We need the plate from which a miniature arm hangs, about 11 g with its boards; ten a year. Datum: the arm's centreline on the plate's underside, x to the sides, y front to back.

- Stand: two M3 screws at x ±4, y -20.
- Arm: a 15 mm square frame against the underside. Two 1 mm dowels, 4 mm long, at y ±4: one fixed in this plate, one in the frame. Two straps, 2.5 x 1 mm, pass up through the plate at x ±5.2, their inner faces at y ±8.3.
- Two circuit boards, 14.3 x 19 x 1 mm, flush with the underside, inner edges at x ±7.9. They have M2 x 5 screws at x ±19.2, y ±6.8. On top, parts within y ±4 run from 9 to 21.4 mm either side of the centreline and stand up to 4.5 mm high.

The plate may weigh 8 g. It is used indoors and sits close to magnets.

Weight settles the material. The plate has a volume of about 4,900 mm³: 5 g in ABS, 13 g in aluminium. ABS sheet is also non-magnetic, and ten plates a year are easily milled.

The plate is 5 mm thick. Under the boards 1 mm is milled away, which leaves 4 mm of thread for the M2 x 5 screws. The recesses are open at the plate's edge and leave 0.2 mm of play on each board's other three sides.

An 8.4 mm wide notch, open to the plate's edge, clears the parts on top of each board and lets a plug in. An 18 mm wide tongue reaches back to the stand screws, through 3.4 mm holes.

The strap slots are 2 mm wide for a 1 mm strap, so it can be threaded easily. The dowel holes are 1.05 mm and 2.1 mm deep, countersunk to lead the dowel in. Recesses and dowel holes all open on the underside, so one set-up does everything.

The part in FreeCAD (millimetres):

```python
"""Ceiling plate."""

import FreeCAD as App
import Part
from FreeCAD import Vector

PLATE = 15
BASE_DOWEL_Y = 4  # this plate's dowels, each side of the centreline
DOWEL_HOLE, DOWEL_DEPTH, DOWEL_MOUTH = 1.05, 2.1, 1.5
TIE_W, TIE_T = 2.5, 1
TIE_X = 5.2
TIE_BULGE = 0.8  # the strap bows out round the edges that it pulls on
TIE_Y = PLATE / 2 + TIE_BULGE  # the strap's inner face in its slots
TIE_SLOT_W = TIE_T + 1
BOARD_T = 1
BOARD_IN, BOARD_OUT, BOARD_W = 1.7, 12.6, 19  # edges toward the arm and away from it, and width
BOARD_CORNER = 1.5
BOARD_PLAY = 0.2  # all round a board
BOARD_X = PLATE / 2 + 2 * BOARD_PLAY + BOARD_IN
SCREW_X, SCREW_Y = 9.6, 6.8
SCREW_D = 2
CEILING_W, CEILING_D, CEILING_T = 2 * (BOARD_X + BOARD_OUT), 25, 5
CEILING_CORNER = 2
TONGUE_W, TONGUE_END = 18, 25  # the tongue goes onto the bench stand
STAND_HOLE, STAND_PITCH, STAND_Y = 3.4, 8, 20  # for two M3 screws of the stand
RECESS_X, RECESS_W = BOARD_X - BOARD_IN - BOARD_PLAY, BOARD_W + 2 * BOARD_PLAY  # a board lies flush in it
RECESS_CORNER = BOARD_CORNER + BOARD_PLAY
NOTCH_X, NOTCH_W = 8.2, 8.4  # room for the parts on top of a board, and for a plug
CORNERS = ((1, 1), (-1, 1), (-1, -1), (1, -1))
TIE_SLOTS = [(i * TIE_X, j * (TIE_Y + TIE_SLOT_W / 2)) for i, j in CORNERS]
BOARD_HOLES = [(i * (BOARD_X + SCREW_X), j * SCREW_Y) for i, j in CORNERS]
BASE_DOWEL_HOLES = [(0, -BASE_DOWEL_Y), (0, BASE_DOWEL_Y)]
STAND_HOLES = [(i * STAND_PITCH / 2, -STAND_Y) for i in (-1, 1)]


def round_corners(shape, height, radius):
    """Fillet the upright edges of a prism."""
    return shape.makeFillet(radius, [e for e in shape.Edges if e.BoundBox.ZLength > height / 2])


def both_sides(shape):
    return [shape.rotated(Vector(0, 0, 0), Vector(0, 0, 1), angle) for angle in (0, 180)]


def tie_slot(x, y):
    a, r = TIE_W / 2, TIE_SLOT_W / 2
    edges = [
        Part.LineSegment(Vector(x - a, y - r, 0), Vector(x + a, y - r, 0)),
        Part.Arc(Vector(x + a, y - r, 0), Vector(x + a + r, y, 0), Vector(x + a, y + r, 0)),
        Part.LineSegment(Vector(x + a, y + r, 0), Vector(x - a, y + r, 0)),
        Part.Arc(Vector(x - a, y + r, 0), Vector(x - a - r, y, 0), Vector(x - a, y - r, 0)),
    ]
    wire = Part.Wire([e.toShape() for e in edges])
    return Part.Face(wire).extrude(Vector(0, 0, CEILING_T))


plate = Part.makeBox(CEILING_W, CEILING_D, CEILING_T, Vector(-CEILING_W / 2, -CEILING_D / 2, 0))
tongue = Part.makeBox(TONGUE_W, TONGUE_END, CEILING_T, Vector(-TONGUE_W / 2, -TONGUE_END, 0))
notch = Part.makeBox(CEILING_W, NOTCH_W, CEILING_T, Vector(NOTCH_X, -NOTCH_W / 2, 0))
plate = plate.fuse(tongue).cut(both_sides(notch)).removeSplitter()
plate = round_corners(plate, CEILING_T, CEILING_CORNER)

cuts = [tie_slot(x, y) for x, y in TIE_SLOTS]
for x, y in BOARD_HOLES:  # tapped
    cuts.append(Part.makeCylinder(SCREW_D / 2, CEILING_T, Vector(x, y, 0)))
for x, y in STAND_HOLES:
    cuts.append(Part.makeCylinder(STAND_HOLE / 2, CEILING_T, Vector(x, y, 0)))
plate = plate.cut(cuts)

recess = Part.makeBox(CEILING_W, RECESS_W, BOARD_T, Vector(RECESS_X, -RECESS_W / 2, 0))
plate = plate.cut(both_sides(round_corners(recess, BOARD_T, RECESS_CORNER)))

sink = (DOWEL_MOUTH - DOWEL_HOLE) / 2
for x, y in BASE_DOWEL_HOLES:
    hole = Part.makeCylinder(DOWEL_HOLE / 2, DOWEL_DEPTH, Vector(x, y, 0))
    mouth = Part.makeCone(DOWEL_MOUTH / 2, DOWEL_HOLE / 2, sink, Vector(x, y, 0))
    plate = plate.cut(hole).cut(mouth)

result = plate.removeSplitter()
Part.show(result)
```
